- Lets staff clamp arm supports and other accessories to the side of a patient couch.
- Clamps fit the medical rail section, 25 x 10 mm, and need 10 mm free behind it. They must slide past every fixing.
- Datum: the middle one of three M6 threads in the couch's side plate, in line and 197 mm apart. Spacers, 16 mm across and 10 mm long, stand over the threads.
- The plate ends 274 mm from the datum toward the foot and 346 mm toward the head.
- Load: 15 kg anywhere along the rail.
- Hands and bare arms touch it, and it is wiped with disinfectant.
- One on each side; 40 a year.

The clamps fix the section at 25 x 10 mm, so flat bar of that size only needs sawing. The rail is 443 mm long: the screws span 394 mm, and each end runs about 25 mm past its screw.

Three countersunk M6 screws lie flush, so a clamp slides the whole length. With 15 kg midway between two screws, 150 N x 197 / 4 gives 7.4 N m. On the 25 mm height that is about 7 MPa, so aluminium is ample.

All twelve edges of the bar are broken by 0.4 mm on the mill, for hands and bare arms. With only the long edges and the 25 mm edges of the ends broken, the four 10 mm edges at the corners of the ends would stay sharp and could scratch an arm. The holes are drilled and countersunk in a jig to match the plate. Anodising stands up to wiping, and clamps can't chip it as they would paint.

The part in FreeCAD (millimetres):

```python
"""Side rail. x runs toward the head, and the brief's datum is at x = -276; z = 0 is the back, which lies on the spacers."""

import FreeCAD as App
import Part
from FreeCAD import Vector

BREAK = 0.4                             # on cut edges that a hand meets, unless the piece is tumbled
SCREW, CLEAR = 6, 6.6
SUNK_HEAD = 2.24                        # ISO 10642 head in diameters

RAIL_FROM = -498
RAIL_TO = -55
RAIL_SECTION = (25, 10)
RAIL_SCREWS = (-473, -276, -79)


def sunk_hole(depth):
    """A countersunk through hole's cutter, with its mouth at z = 0."""
    r, head = CLEAR / 2, SUNK_HEAD * SCREW / 2
    wall = [(0, 0.02), (head, 0.02), (head, 0), (r, r - head), (r, -depth - 0.02), (0, -depth - 0.02)]
    outline = Part.makePolygon([Vector(x, 0, z) for x, z in wall + wall[:1]])
    return Part.Face(outline).revolve(Vector(0, 0, 0), Vector(0, 0, 1), 360)


def make_side_rail():
    width, thickness = RAIL_SECTION
    rail = Part.makeBox(RAIL_TO - RAIL_FROM, width, thickness, Vector(RAIL_FROM, -width / 2, 0))
    rail = rail.makeChamfer(BREAK, rail.Edges)      # the ends' corners too, which bare arms touch
    hole = sunk_hole(thickness)
    return rail.cut([hole.translated(Vector(x, 0, thickness)) for x in RAIL_SCREWS])


result = make_side_rail()
Part.show(result)
```
